- The part shields a pressure sensor on a small drone's circuit board from propeller wash and light, so that the drone can hold its height. Slow changes of air pressure must still reach the sensor.
- Datum: the sensor's centre, on the board's surface.
- Sensor: 2.5 mm along x, 2 mm along y, 0.95 mm high, with its port in the top face.
- Board edge at y +2.5 mm; two soldered leads are centred at y -3.2 mm. Along x the board is free for 4 mm each way.
- A cover lies about 3.2 mm above the board.
- The port must never be closed by adhesive.
- Load: its own weight and the shaking of flight. Dry air, 5 to 35 °C.
- 100,000 a year.

Open-cell foam does both jobs: it breaks up gusts and shades the port, yet lets the pressure through.

The piece is an arch, 5.5 mm wide and 3 mm high, with an opening of 2.5 x 0.95 mm that fits the sensor. Two feet, each 1.5 mm wide, stand on the board and carry the adhesive, so none comes near the port. A flat pad stuck over the sensor would put glue right on it.

A machined steel die cuts the arch's profile from 4 mm sheet, so outline and opening come in one stroke. Steel rule can't be bent round the opening's 0.95 mm step. The sheet's thickness becomes the length along y. It covers the 2 mm sensor with 1 mm to spare at each end, and stays 0.5 mm inside the board's edge. About 2 mm of foam lies over the port, and the top just clears the cover.

CAD program (CadQuery, mm):

```python
"""Barometer foam. An open-cell arch that keeps draughts and light off the barometer; only its feet are glued, so the port stays open.

It is drawn standing on one end: y is the height above the board, and z runs along the board's y, with the sensor's centre at z = 2.
"""

import cadquery as cq

SIDES = (1, -1)
BAROMETER = (2.5, 2, 0.95)
BAROMETER_FOAM = (5.5, 3, 4)
FOAM_ARCH = [(s * x / 2, z) for s in SIDES for x, z in ((BAROMETER[0], BAROMETER[2]), (BAROMETER[0], 0), (BAROMETER_FOAM[0], 0), BAROMETER_FOAM[:2])[::s]]

result = cq.Workplane("XY").polyline(FOAM_ARCH).close().extrude(BAROMETER_FOAM[2])
```
